One per machine, 30 a year: the carrier for 29.5 kg of switchgear in a dry cabinet. It is wired on the bench and then put in from the rear.

x from the machine's middle, z from the floor. It sits on four spacer studs with M8 threads at x ±485, z 155 and 665. The space is 1,080 wide, from z 112 to 778. Just inside the rear opening, the door latch's keeper pin stands out of the left wall to x −520, at z 430.

M5 fixing points:
- five servo drives, x −420 to −140 every 70, z 464 and 656
- inverter, x −75 and −5, same heights
- line filter, x 400, z 429 and 651
- transformer (15 kg), x 320 and 440, z 194 and 326
- two top-hat rails, x −435, −100 and 235, z 210 and 370
- earth, x 275, z 200

A circuit board stands on four press-in posts of 4.2 mm at x 125 and 215, z 530 and 590. All devices need a good earth through their feet.

Devices must screw on from the front with nothing behind to hold, so the plate itself carries the threads. At 5 mm thick, an M5 thread gets six turns, which is ample for a transformer's 147 N on four screws.

S235 sheet is laser-cut to 1,020 × 560 with 5 mm corners. That leaves 30 mm each side for swinging the wired plate in, but only 10 mm at the keeper pin, so the plate must pass that squarely. Drilling and tapping follow in a jig, so the devices' threads come from one pattern.

It is zinc-plated and not painted: device feet and the earth lug then touch conducting metal.

The plate weighs 1,020 × 560 × 5 × 7.85e-6 = 22.4 kg. With the devices that is 52 kg, on average about 130 N for each of the four studs. The 9 mm holes for their M8 screws lie 25 mm in from the edges and leave some room for alignment. Four plain 4.2 mm holes take the board's posts.

CAD program (OpenSCAD, mm):

```openscad
// Mounting plate.

$fn = 96;
eps = 0.01;

PLATE_T = 5;
PLATE_X = 510;
PLATE_Z = [130, 690];
PLATE_R = 5;
PLATE_MOUNTS = [for (s = [-1, 1], z = [155, 665]) [s * 485, z]];
DRIVES_AT = [for (k = [0:4]) [-420 + 70 * k, 560]];
INVERTER_AT = [-40, 560];
FILTER_AT = [400, 540];
TRANSFORMER_AT = [380, 260];
BOARD_AT = [170, 560];
DIN_X = -100;
DIN_Z = [370, 210];
DIN_SCREWS_X = [-335, 0, 335];
BOARD_HOLES = [for (s = [-1, 1], t = [-1, 1]) [s * 45, t * 30]];
PLATE_EARTH = [275, 200];

M5_TAPPED = 5;
M8_CLEARANCE = 9;
BOARD_HOLE = 4.2;

// Where the screws of a device of that height sit.
function tabs(h, xs = [0]) = [for (x = xs, s = [-1, 1]) [x, s * (h / 2 + 11)]];

function device_screws(centre, h, xs = [0]) = [for (p = tabs(h, xs)) centre + p];

screws = concat(
    [for (centre = DRIVES_AT) each device_screws(centre, 170)],
    device_screws(INVERTER_AT, 170, [-35, 35]),
    device_screws(FILTER_AT, 200),
    device_screws(TRANSFORMER_AT, 110, [-60, 60]),
    [for (u = DIN_SCREWS_X, z = DIN_Z) [DIN_X + u, z]]
);

module rect(u0, u1, v0, v1, r) {
    offset(r = r) offset(delta = -r)
        translate([u0, v0]) square([u1 - u0, v1 - v0]);
}

// Through holes of diameter d at points (x, z).
module bore(points, d) {
    for (p = points)
        translate([p[0], eps, p[1]])
            rotate([90, 0, 0]) cylinder(d = d, h = PLATE_T + 2 * eps);
}

difference() {
    rotate([90, 0, 0])
        linear_extrude(PLATE_T)
            rect(-PLATE_X, PLATE_X, PLATE_Z[0], PLATE_Z[1], PLATE_R);
    bore(PLATE_MOUNTS, M8_CLEARANCE);
    bore(concat(screws, [PLATE_EARTH]), M5_TAPPED);
    bore([for (p = BOARD_HOLES) BOARD_AT + p], BOARD_HOLE);
}
```
